The suction pipe screws into this piece at the front of a pump's sheet-metal casing. Distances run back from the pipe face.
- Pipe: G1 to ISO 228, female. A flat washer may be used on the face.
- Dust cap: a push-in skirt reaching 2.8 mm deep, 33.9 mm over its crush ribs.
- Casing: 1.5 mm stainless 304 with a 38 mm hole; its flat front face is at 31 mm and runs out to 24.9 mm radius. The joint must carry pipe loads and hold 10 bar.
- Inside the casing: a tube of 38 mm bore, straight from 37 mm on. It slides over the socket and seals on a 33 × 3 mm O-ring.
- Clean water to 60 °C, and a visible surface.
- 20,000 a year.

One turned piece of 304 does three jobs along its 44 mm: thread, casing joint and seal. It is the casing's own steel, so it can be welded in.

The front is 44 mm across, which leaves a face nearly 5 mm wide for a washer. A 33.5 mm recess, 3 mm deep, grips the dust cap, and 19 mm of G1 thread follows.

A 48 mm collar stops on the flat of the casing and spreads pipe loads into the thin sheet. Behind it a 37.8 mm spigot centres the socket in its hole. The nose then drops to 37.4 mm to slide inside the tube.

The O-ring groove is 4 mm wide and 33.2 mm in diameter, for a 20% squeeze. It leaves 1.35 mm of wall over the 30.5 mm bore, the thinnest place, but it lies well behind the thread.

CAD program (OpenSCAD, mm):

```openscad
// Inlet socket.

$fn = 96;

NOSE_X = 31;
NOSE_HOLE = 38;
G1 = 33.25;
G1_DEPTH = 22;
PORT_BORE = 30.5;
CAP_SEAT = 33.5;
CAP_DEPTH = 3;
INLET_D = 44;
COLLAR_D = 48;
COLLAR_X = 23;
INLET_L = 44;
INLET_GROOVE_X = 37;
INLET_GROOVE_W = 4;
INLET_GROOVE_D = 33.2;

eps = 0.01;

// Half sections of [radius, z] corners, to be revolved.
PORT = [
    [CAP_SEAT / 2, 0],
    [CAP_SEAT / 2, CAP_DEPTH],
    [G1 / 2, CAP_DEPTH],
    [G1 / 2, G1_DEPTH],
    [PORT_BORE / 2, G1_DEPTH],
    [PORT_BORE / 2, INLET_L]
];
INLET_BACK = [
    [NOSE_HOLE / 2 - 0.9, INLET_L],
    [NOSE_HOLE / 2 - 0.3, INLET_L - 1.5],
    [NOSE_HOLE / 2 - 0.3, NOSE_X + 2.5],
    [NOSE_HOLE / 2 - 0.1, NOSE_X + 2],
    [NOSE_HOLE / 2 - 0.1, NOSE_X]
];
INLET_FRONT = [
    [COLLAR_D / 2, NOSE_X],
    [COLLAR_D / 2, COLLAR_X + 2],
    [COLLAR_D / 2 - 1, COLLAR_X + 1],
    [COLLAR_D / 2 - 1, COLLAR_X - 1],
    [INLET_D / 2, COLLAR_X - 2],
    [INLET_D / 2, 0.5],
    [INLET_D / 2 - 0.5, 0]
];

module ring(outside, bore, length) {
    difference() {
        cylinder(d = outside, h = length);
        translate([0, 0, -eps])
            cylinder(d = bore, h = length + 2 * eps);
    }
}

module socket() {
    difference() {
        rotate_extrude()
            polygon(concat(PORT, INLET_BACK, INLET_FRONT));
        translate([0, 0, INLET_GROOVE_X])
            ring(INLET_D, INLET_GROOVE_D, INLET_GROOVE_W);
    }
}

socket();
```
